Mains cord, fuse and both gas pipes of a benchtop vacuum oven pass through a low wall at the back of its control bay. The wall lies on the 16 mm rear flanges of the cabinet's sides, 372 mm apart outside, from 8 above the bench up to a deck that slides in from behind with its lower edge at 147.5. Measured from the centre plane (right positive, seen from the front) and from the bench, it takes a cord grip for a 20 hole at (-136, 58), a fuse holder for 12.5 at (-83, 58), a plug for 12.5 at (-56, 58), and tubes of 6.35 at (147, 123.5) and 9.53 at (147, 45.5); the flanges have 3.2 locating holes at (-177, 32) and (177, 32); grip and holder have a flat on top, 8.8 and 5.4 from their axes, and must not turn when the cord is twisted or the fuse cap unscrewed; 500 a year.

A flat plate is enough here, since the sides' flanges behind it hold both ends. It is laser cut from 1 mm DC01 steel, welded on and powder coated with the cabinet. The top edge stops at 147 mm, half a millimetre under the deck. A higher wall would block the deck, which goes in after welding. The holes for cord grip and fuse holder are D-shaped, with flats 9.0 and 5.6 mm from the axis. That leaves 0.2 mm for fitting, yet the round part of each body is wider than that and can't turn past the flat. The plug's hole stays round. The tubes pass through holes of 8 and 11 mm, with 0.7 to 0.8 mm clear all round, so that the wall doesn't pull on them. Two 3.2 mm holes, 177 mm either side of the centre, match holes in the flanges and set the wall's place for welding.

CAD program (FreeCAD, mm):

```python
"""Rear wall, drawn lying flat: x to the right, y up from the bench, z forward from its outer face."""

import FreeCAD as App
import Part
from FreeCAD import Vector

SIDES = (-1, 1)
WIDTH = 372
SHEET = 1.0  # thickness
BOTTOM_Z = 8
CONSOLE_Z = 161
SEAM_Z = 147
JIG_HOLES, JIG_HOLE_D = [(s * 177, 32) for s in SIDES], 3.2
PANEL_Z = (BOTTOM_Z + CONSOLE_Z) / 2
VALVE_X = 147
VACUUM_Z = PANEL_Z - 39
VENT_Z = PANEL_Z + 39
INLET_Z, BLANK_X, FUSE_X, CORD_X = 58, -56, -83, -136
FUSE_HOLE = 12.5
CORD_HOLE = 20
FUSE_FLAT, CORD_FLAT, FLAT_PLAY = 5.4, 8.8, 0.2  # a flat so far from its axis keeps each from turning

wall = Part.makeBox(WIDTH - 1, SEAM_Z - BOTTOM_Z, SHEET, Vector(-(WIDTH - 1) / 2, BOTTOM_Z, 0))
wall = wall.makeFillet(1.5, [e for e in wall.Edges if e.BoundBox.ZLength > SHEET / 2])

holes = []
for points, d in ((JIG_HOLES, JIG_HOLE_D), ([(BLANK_X, INLET_Z), (FUSE_X, INLET_Z)], FUSE_HOLE), ([(CORD_X, INLET_Z)], CORD_HOLE),
                  ([(VALVE_X, VENT_Z)], 8), ([(VALVE_X, VACUUM_Z)], 11)):
    for x, y in points:
        holes.append(Part.makeCylinder(d / 2, SHEET + 2, Vector(x, y, -1)))
wall = wall.cut(holes)

flats = []
for x, flat in ((FUSE_X, FUSE_FLAT), (CORD_X, CORD_FLAT)):
    flats.append(Part.makeBox(2 * flat, flat, SHEET, Vector(x - flat, INLET_Z + flat + FLAT_PLAY, 0)))
wall = wall.fuse(flats).removeSplitter()

result = wall
Part.show(result)
```
